A current profiler of 7.5 kg hangs in the middle of a towed boat from a pair of these parts, one on each side of the centreline. They bridge two aluminium crossbars.

What it meets:
- Crossbars: 32 mm wide, 12 high, 262 apart between centres. Welding is possible.
- The deck lies 2 mm below the crossbars' underside. A round well of 235 mm goes right through the hull, on the centreline and midway between the bars, and leaves room for nuts under the profiler's holes.
- Profiler plate: three M6 holes at 69 mm pitch, in a row 64 mm from the boat's centreline, midway between the bars.
- Screw heads of 13.4 mm sit in the crossbars 102 mm from the centreline and must stay free.

Each part carries half the profiler, about 37 N. The boat is used outdoors in fresh water. 600 pieces a year.

At 37 N this is a light bracket, so stock angle in 6063-T6 will do: 35 × 25 × 3 mm, sawn and milled, and anodised after welding. The flat leg takes the profiler's screws, and the upright gives stiffness and a place to weld.

Each end is notched to the bar's own section. The flat leg then fits between the bars, 230 mm long and level with their underside, while the upright laps 25 mm over each bar. The notch locates the rail for welding.

Above the notch 13 mm of upright remain. Even the full midspan moment there, 37 × 230 / 4 = 2.1 N m on 3 × 13² / 6 = 85 mm³, is 25 MPa. Welded 6063 keeps about 65.

The holes are 6.6 mm and lie 24 from the heel. That puts the heel 88 mm from the centreline, clear of the screw heads.

The part in CadQuery (millimetres):

```python
"""Rail. An angle along x, its heel on the axis, notched over both crossbars."""

import cadquery as cq

BAR_W = 32
BAR_H = 12
BAR_PITCH = 262
M6_CLEAR = 6.6
RAIL_X, RAIL_W, RAIL_H, RAIL_T = 88, 35, 25, 3
RAIL_LAP = 25
RAIL_HOLE_X = 64
RAIL_HOLE_PITCH = 69
RAIL_L = BAR_PITCH - BAR_W + 2 * RAIL_LAP

bars = (
    cq.Workplane("XY")
    .rarray(BAR_PITCH, 1, 2, 1)
    .box(BAR_W, 3 * RAIL_W, BAR_H, centered=(True, True, False))
)

rail = (
    cq.Workplane("YZ")
    .polyline([(0, 0), (RAIL_W, 0), (RAIL_W, RAIL_T), (RAIL_T, RAIL_T), (RAIL_T, RAIL_H), (0, RAIL_H)])
    .close()
    .extrude(RAIL_L / 2, both=True)
    .cut(bars)
    .copyWorkplane(cq.Workplane("XY", origin=(0, RAIL_X - RAIL_HOLE_X, RAIL_T)))
    .rarray(RAIL_HOLE_PITCH, 1, 3, 1)
    .hole(M6_CLEAR)  # for the profiler's plate
)

result = rail
```
